The turning lower half of a ceiling fan's motor case, 50,000 a year, carries five blades under its bottom face, the datum, each on two M5 screws 64 mm from the axis and 23 degrees either side of the blade's centre line; the blade feet are plastic, 4.5 mm thick, with holes widening from 10.1 mm below to 10.5 mm at the face. Going up, it holds a wave spring and a 35 mm bearing from 4.5 to 15.5 mm, a glued steel ring 150 mm across from 14 to 34 mm, and at 39 mm an upper cover with a 150.2 mm spigot, 2.5 mm deep, and five M4 screws on an 81 mm radius, while the standing stator reaches down to 12.5 mm and a 14.9 mm shaft passes through. It turns at 185 rpm inside blade roots whose spines come in to 79 mm from the axis, up to 30 mm above the datum, must let the coils' heat out, and takes about 180 N at a blade screw when a tip is wiped.

Die-cast A380 gives the cup, bosses and posts in one light piece. The floor is 3 mm, stiffened by five ribs, and the outside widens from 153 to 156.6 mm for draft. The wall is thinnest beside the steel ring, about 2.1 mm.

The bearing seat, 35.02 mm, and the 150.3 mm bore for ring and spigot are turned together, so they run true to each other.

Ten tapered posts locate the blade feet. They are 4.4 mm high, 0.1 mm less than a foot, so a washer first nips the plastic and then seats on metal, and the screw stays tight if the plastic creeps. Post and inner boss together give 11.4 mm of M5 thread.

Five 14 mm holes in the floor let air to the coils. A 172 mm rim with lugs takes the cover screws. The casting is painted with its fits masked.

CAD program (FreeCAD, mm):

```python
"""Lower cover."""

import math

import FreeCAD as App
import Part
from FreeCAD import Vector


def polar(radius, *angles, count=5):
    """Points at the given angles, repeated evenly around the axis."""
    turns = [math.radians(360 / count * k + a) for k in range(count) for a in angles]
    return [(radius * math.cos(t), radius * math.sin(t)) for t in turns]


BLADES = 5
FOOT_T = 4.5
POST_D = 10
POST_H = FOOT_T - 0.1
LAMS = 24
LAM_T = 0.5
STACK_UP, STACK = 18, LAMS * LAM_T
RING_D = 150
RING_H = 20
RING_UP = STACK_UP + (STACK - RING_H) / 2
CASE_R = 86
CASE_H = 39
CASE_WALL = 3
CASE_BORE = RING_D + 0.3
HUB_R = 21
HUB_HOLE_R = 12
HUB_FLOOR = 2.5
CUP_R, RIM_T, BOSS_H, LUG_H, VENT_D = 73.4, 3.5, 7, 7, 14
CASE_SCREWS, VENTS = polar(81, -90), polar(34, -90)
BEARING_D = 35
BEARING_W = 11
SPRING_H = 2
BEARING_SEAT_D = BEARING_D + 0.02
BEARING_UP = HUB_FLOOR + SPRING_H


def at(places, body):
    """Copies of a solid at the given points."""
    return [body.translated(Vector(x, y, 0)) for x, y in places]


def profile(*corners):
    """A face in the XZ plane from corners (x, z), or (x, z, radius)."""
    points = [Vector(c[0], 0, c[1]) for c in corners]
    runs = []
    for i, corner in enumerate(corners):
        p = points[i]
        if len(corner) == 2:
            runs.append([p])
            continue
        radius = corner[2]
        u = (points[i - 1] - p).normalize()
        v = (points[(i + 1) % len(points)] - p).normalize()
        half = u.getAngle(v) / 2
        reach = radius / math.tan(half)
        middle = (u + v).normalize() * (radius / math.sin(half) - radius)
        runs.append([p + u * reach, p + middle, p + v * reach])
    edges = []
    for before, here in zip(runs[-1:] + runs, runs):
        edges.append(Part.LineSegment(before[-1], here[0]).toShape())
        if len(here) == 3:
            edges.append(Part.Arc(*here).toShape())
    return Part.Face(Part.Wire(edges))


def turned(*corners):
    """A body of revolution from corners (r, z), or (r, z, radius)."""
    return profile(*corners).revolve(Vector(0, 0, 0), Vector(0, 0, 1), 360)


BLADE_BOSSES = polar(64, -90 - 23, -90 + 23, count=BLADES)
CUP_OUTSIDE = [(76.5, 0, 3), (78.3, CASE_H - RIM_T, 1.5), (CASE_R, CASE_H - RIM_T), (CASE_R, CASE_H)]
HUB_H = BEARING_UP + BEARING_W - 1.5


def ribs(reach):
    """Five ribs from the hub outward, with rounded roots."""
    w = CASE_WALL
    section = profile((-w, 1), (w, 1), (w, w), (w / 2, w, 0.8), (w / 2 - 0.35, w + 4, 0.8),
                      (0.35 - w / 2, w + 4, 0.8), (-w / 2, w, 0.8), (-w, w))
    rib = section.translated(Vector(0, HUB_R - 1, 0)).extrude(Vector(0, reach - HUB_R + 1, 0))
    return [rib.rotated(Vector(0, 0, 0), Vector(0, 0, 1), 72 * k) for k in range(5)]


def lower_cover_outside():
    lug = Part.makeCone(4.2, 4.6, LUG_H - 1, Vector(0, 0, CASE_H - LUG_H))
    post = Part.makeCone(POST_D / 2 - 0.1, POST_D / 2 + 0.1, POST_H, Vector(0, 0, -POST_H))
    cup = turned((0, 0), *CUP_OUTSIDE, (0, CASE_H))
    return cup.multiFuse(at(CASE_SCREWS, lug) + at(BLADE_BOSSES, post))


def lower_cover_body():
    """The lower end cover before it is drilled."""
    w, seat = CASE_WALL, BEARING_SEAT_D / 2
    inside = turned((0, 0), (HUB_HOLE_R, 0), (HUB_HOLE_R + 0.3, HUB_FLOOR), (seat, HUB_FLOOR), (seat, HUB_H), (HUB_R, HUB_H),
                    (HUB_R + 0.6, w, 1.5), (CUP_R - 0.6, w, 1.5), (CUP_R, RING_UP), (CASE_BORE / 2, RING_UP), (CASE_BORE / 2, CASE_H), (0, CASE_H))
    boss = turned((0, 1), (7, 1), (7, w), (5.6, w, 1), (5.2, BOSS_H), (0, BOSS_H))
    cover = lower_cover_outside().cut(inside)
    cover = cover.multiFuse(at(BLADE_BOSSES, boss) + ribs(CUP_R + 1))
    return cover.cut(at(VENTS, Part.makeCone(VENT_D / 2, VENT_D / 2 + 0.3, w)))


blade_hole = Part.makeCylinder(2.5, BOSS_H + POST_H, Vector(0, 0, -POST_H))
case_hole = Part.makeCylinder(2, LUG_H, Vector(0, 0, CASE_H - LUG_H))

result = (
    lower_cover_body()
    .cut(at(BLADE_BOSSES, blade_hole) + at(CASE_SCREWS, case_hole))
    .removeSplitter()
)
Part.show(result)
```
